Design the lid for an upright epoxy tube that houses one pole of a 12 kV breaker. The tube's top end is 140 mm across outside. Its bore there has a radius of 62.4 mm and narrows downward by less than 0.1 mm over the first 10 mm; as a casting it varies by a tenth or two. About 20 W of heat rises through the tube and has to leave at the top, yet no finger may get in: live metal stands 21 mm below the tube's end. The lid is pushed on by hand and comes off again when the interrupter is changed. It must not rattle when the breaker slams shut, must insulate, and must not feed a flame. We fit 3,600 a year.

The lid has to grip a bore that is never quite the same size. A plain skirt would be loose in one tube and jam in the next, so I give the skirt 0.4 mm of play and let twelve small ribs do the holding. Their crests stand 0.2 proud of the bore and crush as the lid goes on. They taper at the bottom to find the way in.

It is moulded in flame-retardant polycarbonate, which is tough enough for the slams. The disc is 3 thick and overhangs the tube by 1 mm all round. The skirt is 10 deep and about 2 thick, with a little taper so that it leaves the mould, and it ends 11 above the live metal. Twelve slots, 20 × 4, let the warm air out: about 9 cm² in all, and far too narrow for a finger.

The part in CadQuery (millimetres):

```python
"""Pole cap."""

import cadquery as cq

CAP_R = 71
CAP_T = 3
POLE_MOUTH_R = 62.4
CAP_SKIRT, CAP_PLAY, CAP_RIBS, CAP_CRUSH = 10, 0.4, 12, 0.2  # crush ribs hold the cap in the cast bore

skirt, crest = POLE_MOUTH_R - CAP_PLAY, POLE_MOUTH_R + CAP_CRUSH

cap = (
    cq.Workplane("XZ")
    .polyline([
        (0, 0), (skirt - 2.2, 0), (skirt - 2, -CAP_SKIRT), (skirt - 0.2, -CAP_SKIRT),
        (skirt, 0), (CAP_R, 0), (CAP_R, CAP_T), (0, CAP_T),
    ])
    .close()
    .revolve(360, (0, 0, 0), (0, 1, 0))
)
cap = cap.edges("%CIRCLE").filter(lambda e: abs(e.radius() - (skirt - 2.2)) < 0.01).fillet(0.8)
cap = cap.edges("%CIRCLE").filter(lambda e: abs(e.radius() - skirt) < 0.01).fillet(CAP_PLAY)
cap = cap.edges(">Z").fillet(2)

rib = (
    cq.Workplane("XZ")
    .polyline([(0, 0), (1.2, 0), (1.1, 3 - CAP_SKIRT), (0.2, 0.5 - CAP_SKIRT), (0, 0.5 - CAP_SKIRT)])
    .close()
    .revolve(360, (0, 0, 0), (0, 1, 0))
    .val()
)
ribs = (
    cq.Workplane("XY")
    .polarArray(crest - 1.2, 180 / CAP_RIBS, 360, CAP_RIBS, rotate=False)
    .eachpoint(lambda loc: rib.moved(loc))
)

# warm air leaves here
vents = cq.Workplane("XY").polarArray(42, 0, 360, 12).slot2D(20, 4).extrude(CAP_T)

result = cap.union(ribs).cut(vents)
```
